Design the right front arm of a quadcopter. It carries one motor that lifts with 50 N.

Datum: the middle of the four motor axes, y to the nose, in mm. The motor stands on top at (260, 219). It is up to 62 across, with M4 screws from below on a 25 or 30 circle and a 12 shaft clip that needs room. The arm leaves the body 15° ahead of sideways.

The root lies between two flat plates, 7 apart, whose edge runs from (59.5, 180.5) to (68, 140). An M4 screw passes at (54, 147) and an M3 at (34, 182). A further M4 at (0, 157.5), on the centre line, is shared with the left arm. An 8 mm spacer stands at (15.25, 114.75).

The tip may strike the ground before the motor does. Motor leads are taped along the arm. Outdoor use; 300 a year; keep it light.

From the motor to the plates' edge is 205 mm, so the root sees 50 N x 0.205 m = 10.2 N m. The 7 mm gap fixes the depth, and I choose 7075-T6 so that little width is needed.

A router cuts the underside away to a 0.8 mm skin and leaves a central spine that grows from 3.5 to 11 mm as the moment grows. At the edge it is 10.7 mm wide, and alone it bears 10,200 / (10.7 x 7² / 6) = about 117 MPa. The smooth top is left for the leads.

The pad keeps 2.5 mm under the screw heads. Four radial slots, 4.5 mm wide, serve both circles, and a 12.5 mm hole clears the shaft clip. The pad then runs on into a pointed guard, 47 mm from the axis, well past the motor's 31 mm radius.

At the body the root stops 0.15 mm short of the centre line, so the shared screw sits in a half-round notch and keys it against its neighbour.

The model, in CadQuery:

```python
"""Right front arm, underside at z = 0.

The origin lies on the motor's axis and x runs outward along the arm, 15 degrees ahead of the frame's x;
on_arm brings the root's points over from the brief's datum.
"""

import math
import cadquery as cq

ARM = 7
FLOOR = 0.8
RIM = 1.1  # stays at full thickness along every edge
POCKET_CORNER = 1.7
SMALLEST_POCKET = 20  # mm2 that the cutter's centre can sweep
POST_BOSS = 9
BOLT_BOSS = 11
DIAGONAL = 680
MOTOR_X = 260
MOTOR_Y = math.sqrt((DIAGONAL / 2) ** 2 - MOTOR_X ** 2)
FRONT_SWEEP = 15
MOTOR_CIRCLES = (25, 30)  # M4 patterns of 42 to 52 mm stators, across opposite holes
MOTOR_SLOT = 4.5
MOTOR_RELIEF = 12.5
M3_CLEAR = 3.2
M4_CLEAR = 4.2


def pair(x, y):
    return [(x, y), (-x, y)]


FRONT_ROOT_POSTS = pair(34, 182)
FRONT_BOLTS = pair(54, 147)
FRONT_KEY = (0, 157.5)  # a screw on the centre line keys the two roots that meet there
ROOT_GAP = 0.15  # from the centre line to each root
BROW = [(28, 188.5, 3), (50.5, 187.5, 3)]
PAD = [(-23, 11.5, 10), (-17, 17.5, 2), (-7.5, 19.5, 1), (-4, 15.5, 3), (3.5, 15.5, 3), (7.5, 19.5, 1), (41, 11.5, 1),
       (47, -1.5, 1), (22.5, -6.5, 3), (17, -16.5, 1), (7.5, -19.5, 1), (3.5, -15.5, 3), (-4, -15.5, 3),
       (-7.5, -19.5, 1), (-17, -17.5, 2), (-23, -11.5, 10)]
GUARD_WINDOW = [(21.5, 1, 1.8), (36.5, 1.7, 1.8), (34, 7.7, 2), (19, 10.7, 1.8)]
FRONT_ROOT = [(152, 177, 1500), (78.5, 149.5, 3), (76.5, 145, 1), (46, 128.5, 4), (28, 143, 10), (ROOT_GAP, 146, 1),
              (ROOT_GAP, 169, 1), (21, 173, 6), *BROW, (61, 181, 6), (146, 200, 1500)]
PAD_BACK = -18  # along the arm from the motor axis: a cross wall parts the pad's pocket from the shaft's
PAD_FLOOR = 2.5  # under the motor screws' heads
PAD_SPINE = (28, 4)  # reach, width: it runs on between those heads into the guard, which strikes the ground in a landing
RELIEF_BOSS = 15.5  # takes the spine round the relief, clear of M4 washers on the smaller circle
SPINE_TIP = 3.5
FRONT_SPINE = ((56, 156), 11)  # where it is widest, and how wide
SPINE_HEEL = 3  # its width at the key screw
FRONT_ARM_RIBS = [[(54.5, 133.5), FRONT_BOLTS[0], FRONT_SPINE[0], (59, 181.5)], [FRONT_SPINE[0], FRONT_ROOT_POSTS[0]]]
ARM_RIB = 2.5
HALF_PLANE = 600  # side of a square that covers either end of the arm


def outline(corners):
    """The face inside a ring of corners, each rounded to its own radius."""
    face = cq.Face.makeFromWires(cq.Wire.makePolygon([cq.Vector(x, y, 0) for x, y, _ in corners], close=True))
    for x, y, radius in corners:
        if radius:
            spot = cq.Vector(x, y, 0)
            face = face.fillet2D(radius, [min(face.Vertices(), key=lambda v: (v.Center() - spot).Length)])
    return face


def on_arm(point, motor_y, sweep):
    """A point of the frame, along and across a right arm from its motor axis."""
    x, y = point[0] - MOTOR_X, point[1] - motor_y
    c, s = math.cos(math.radians(sweep)), math.sin(math.radians(sweep))
    return (x * c + y * s, y * c - x * s, *point[2:])


def grown(wire, distance):
    return cq.Face.makeFromWires(wire.offset2D(distance)[0])


def ribs(runs, width):
    """What a bar from each point of a run to the next bars to the cutter's centre."""
    breadth = width + 2 * POCKET_CORNER
    bars = []
    for run in runs:
        for (ax, ay), (bx, by) in zip(run, run[1:]):
            slot = cq.Workplane(origin=((ax + bx) / 2, (ay + by) / 2, 0)).slot2D(
                math.hypot(bx - ax, by - ay) + breadth, breadth, math.degrees(math.atan2(by - ay, bx - ax)))
            bars.append(cq.Face.makeFromWires(slot.val()))
    return bars


def bosses(spots, d):
    """What round bosses bar to the cutter's centre."""
    return [cq.Face.makeFromWires(cq.Wire.makeCircle(d / 2 + POCKET_CORNER, cq.Vector(x, y, 0), cq.Vector(0, 0, 1)))
            for x, y in spots]


def pocket_wall(path, distance):
    """The wall that a cutter leaves when its centre runs round one boundary of a bay.

    distance: from the path to the wall, negative towards the inside of the path.
    """
    edges = [edge for edge in path if edge.Length() > 0.02]
    runs = []  # point and direction at the start, middle and end of each edge
    for edge, following in zip(edges, edges[1:] + edges[:1]):
        ends = [following.positionAt(t) for t in (0, 1)]
        gaps = [min((edge.positionAt(t) - end).Length for end in ends) for t in (0, 1)]
        way = 1 if gaps[1] < gaps[0] else -1
        runs.append([(edge.positionAt(t), edge.tangentAt(t) * way) for t in (0, 0.5, 1)[::way]])
    ring = [point for run in runs for point, _ in run[:2]]
    anticlockwise = sum(a.cross(b).z for a, b in zip(ring, ring[1:] + ring[:1])) > 0
    outward = cq.Vector(0, 0, distance if anticlockwise else -distance)
    walls = [[point + tangent.cross(outward) for point, tangent in run] for run in runs]
    wall = []
    for edge, run, (start, middle, end), (following, _, _) in zip(edges, runs, walls, walls[1:] + walls[:1]):
        corner = (end - following).Length > 0.02
        end = end if corner else following
        if edge.geomType() == "CIRCLE":
            wall.append(cq.Edge.makeThreePointArc(start, middle, end))
        else:
            wall.append(cq.Edge.makeLine(start, end))
        if corner:
            wall.append(cq.Edge.makeTangentArc(end, run[2][1], following))
    return cq.Wire.assembleEdges(wall)


def pockets(face, solid):
    """All of a face but its rims and the solid shapes, with round corners."""
    room = grown(face.outerWire(), -RIM - POCKET_CORNER).cut(  # for the cutter's centre
        *[grown(window, RIM + POCKET_CORNER) for window in face.innerWires()], *solid).clean()
    return [cq.Face.makeFromWires(pocket_wall(bay.outerWire(), POCKET_CORNER),
                                  [pocket_wall(island, -POCKET_CORNER) for island in bay.innerWires()])
            for bay in room.Faces() if bay.Area() > SMALLEST_POCKET]


def arm(pad, window, root, screws, spine, wide, root_ribs):
    """A right arm. screws: the M4 near the plates' edge, the M3 and the M4 shared on the centre line."""
    bolt, post, key = screws
    plan = cq.Face.makeFromWires(outline(pad + root).outerWire(), [outline(window).outerWire()])
    head, shaft = (
        plan.intersect(cq.Face.makePlane(HALF_PLANE, HALF_PLANE, (PAD_BACK + side * HALF_PLANE / 2, 0, 0))).Faces()[0]
        for side in (1, -1))
    part = cq.Workplane("XY").newObject([plan]).extrude(ARM)

    pad_spine = ribs([[(PAD_BACK, 0), (PAD_SPINE[0], 0)]], PAD_SPINE[1]) + bosses([(0, 0)], RELIEF_BOSS)
    part = part.newObject(pockets(head, pad_spine)).cutBlind(ARM - PAD_FLOOR)

    stations = [(PAD_BACK, 0, SPINE_TIP), (*spine, wide), (*key, SPINE_HEEL)]
    flanks = [[(x, y + side * width / 2, 1) for x, y, width in stations] for side in (1, -1)]
    solid = [grown(outline(flanks[0] + flanks[1][::-1]).outerWire(), POCKET_CORNER), *ribs(root_ribs, ARM_RIB),
             *bosses([bolt], BOLT_BOSS), *bosses([post, key], POST_BOSS)]
    part = part.newObject(pockets(shaft, solid)).cutBlind(ARM - FLOOR)

    inner, outer = MOTOR_CIRCLES
    return (
        part
        .pushPoints([(0, 0)]).circle(MOTOR_RELIEF / 2).cutBlind(ARM)
        .polarArray((inner + outer) / 4, 45, 360, 4)
        .slot2D((outer - inner) / 2 + MOTOR_SLOT, MOTOR_SLOT).cutBlind(ARM)
        .pushPoints([bolt, key]).circle(M4_CLEAR / 2).cutBlind(ARM)
        .pushPoints([post]).circle(M3_CLEAR / 2).cutBlind(ARM)
    )


root, screws, (spine,), *root_ribs = ([on_arm(p, MOTOR_Y, FRONT_SWEEP) for p in run] for run in (
    FRONT_ROOT, (FRONT_BOLTS[0], FRONT_ROOT_POSTS[0], FRONT_KEY), FRONT_SPINE[:1], *FRONT_ARM_RIBS))

result = arm(PAD, GUARD_WINDOW, root, screws, spine, FRONT_SPINE[1], root_ribs)
```
